Design the bush that guides one of the two sliding posts of a desk trestle, while letting it float 2 mm each way along the rail, because the posts are never quite parallel. The rail is a finished, plated steel box tube, 60 mm wide and up to 20.5 mm high, with an opening of 31 x 35 mm, long along the rail, through its upper and lower walls. The vertical post is 25 mm across, plated, runs dry, and may have 0.3 to 0.7 mm of play across the rail. It enters from above with a cone that is 15 mm wide at its tip, up to 8.4 mm off centre. A 6 mm pin through the post lies across the rail on top of the bush, and presses on it with up to 346 N. Above the rail there is 4 mm of room under a bar that has a 3 mm weld round the post. The bush goes in by hand, without tools; 4,000 a year.

Dry sliding on plated steel and a snap fit both suit acetal. The oblong bore can't be turned, so the bush is injection moulded, parted along the bore.

A 3 mm flange, 44 mm across, lies on the rail and carries the pin. The bore is 25.4 mm wide at its waist and opens by 0.6 degrees a side to both ends, so that each core pulls out; it is 4 mm longer along the rail, for the float.

The mouth widens to 33.5 mm. It catches a tip that is (33.5 - 15) / 2 = 9.2 mm off centre, more than the 8.4 mm asked, and clears the bar's weld.

Two fingers, 8 mm wide and 18 mm long, carry 0.6 mm barbs that sit 20.6 mm under the flange, below the tallest rail. Each finger bends about 0.55 mm on the way in, a strain of roughly 1%. Once the post is in, the two fingers can't both bend far enough to let go.

The model, in FreeCAD:

```python
"""Slotted collar."""

from math import radians, tan
import FreeCAD as App
import Part
from FreeCAD import Vector

RAIL_H = 20
SEAT_D, SEAT_PLAY = 31, 0.1
FLANGE_D, FLANGE_T, FLANGE_R = 44, 3, 1
GUIDE_D, BORE_DRAFT = 25.4, 0.6  # at the bore's waist; it widens to both ends
SLOT = 4  # one of the trestle's two posts floats along the rail, for the scatter of welding
MOUTH_D = 33.5  # a funnel that leads the post in, and clears the weld under the top bar
TAIL, TAIL_LEAD = 3, 0.5  # under the rail
FINGER_W, FINGER_L, SLIT = 8, 18, 1.5
BARB, BARB_L, BARB_SLOPE = 0.6, 2, 20
BARB_PLAY = 0.6  # under the rail, so that the barbs catch on the tallest stock tube
SLEEVE_L = RAIL_H + TAIL


def oblong(z, diameter, slot):
    """A circle, drawn out along the rail by slot."""
    r, y = diameter / 2, slot / 2
    a, b = Vector(r, y, z), Vector(-r, y, z)
    c, d = Vector(-r, -y, z), Vector(r, -y, z)
    return Part.Wire([
        Part.Arc(a, Vector(0, y + r, z), b).toShape(),
        Part.LineSegment(b, c).toShape(),
        Part.Arc(c, Vector(0, -y - r, z), d).toShape(),
        Part.LineSegment(d, a).toShape(),
    ])


def collar_bore(slot):
    ends = GUIDE_D + SLEEVE_L * tan(radians(BORE_DRAFT))
    sections = [
        oblong(z, diameter, slot)
        for z, diameter in (
            (-SLEEVE_L, ends),
            (-SLEEVE_L / 2, GUIDE_D),
            (0, ends),
            (FLANGE_T, MOUTH_D),
        )
    ]
    return Part.makeLoft(sections, True, True)


slot = SLOT

sleeve = SEAT_D - SEAT_PLAY
flange = Part.makeCylinder(FLANGE_D / 2, FLANGE_T)
top = max(flange.Faces, key=lambda f: f.CenterOfMass.z)
flange = flange.makeFillet(FLANGE_R, top.Edges)

tube = Part.Face(oblong(-SLEEVE_L, sleeve, slot)).extrude(Vector(0, 0, SLEEVE_L))
bottom = min(tube.Faces, key=lambda f: f.CenterOfMass.z)
tube = tube.makeChamfer(TAIL_LEAD, bottom.Edges)

barb_d = sleeve + 2 * BARB
barb_z = -RAIL_H - BARB_PLAY
barbs = Part.makeLoft([
    oblong(barb_z - BARB_L, barb_d - 2 * BARB_L * tan(radians(BARB_SLOPE)), slot),
    oblong(barb_z, barb_d, slot),
], True, True)
barbs = barbs.common(
    Part.makeBox(FLANGE_D, FINGER_W, 2 * SLEEVE_L, Vector(-FLANGE_D / 2, -FINGER_W / 2, -SLEEVE_L))
)

slits = [
    Part.makeBox(FLANGE_D, SLIT, FINGER_L, Vector(-FLANGE_D / 2, y - SLIT / 2, -SLEEVE_L))
    for y in (-(FINGER_W + SLIT) / 2, (FINGER_W + SLIT) / 2)
]

result = flange.fuse(tube).fuse(barbs).cut(collar_bore(slot)).cut(slits).removeSplitter()
Part.show(result)
```
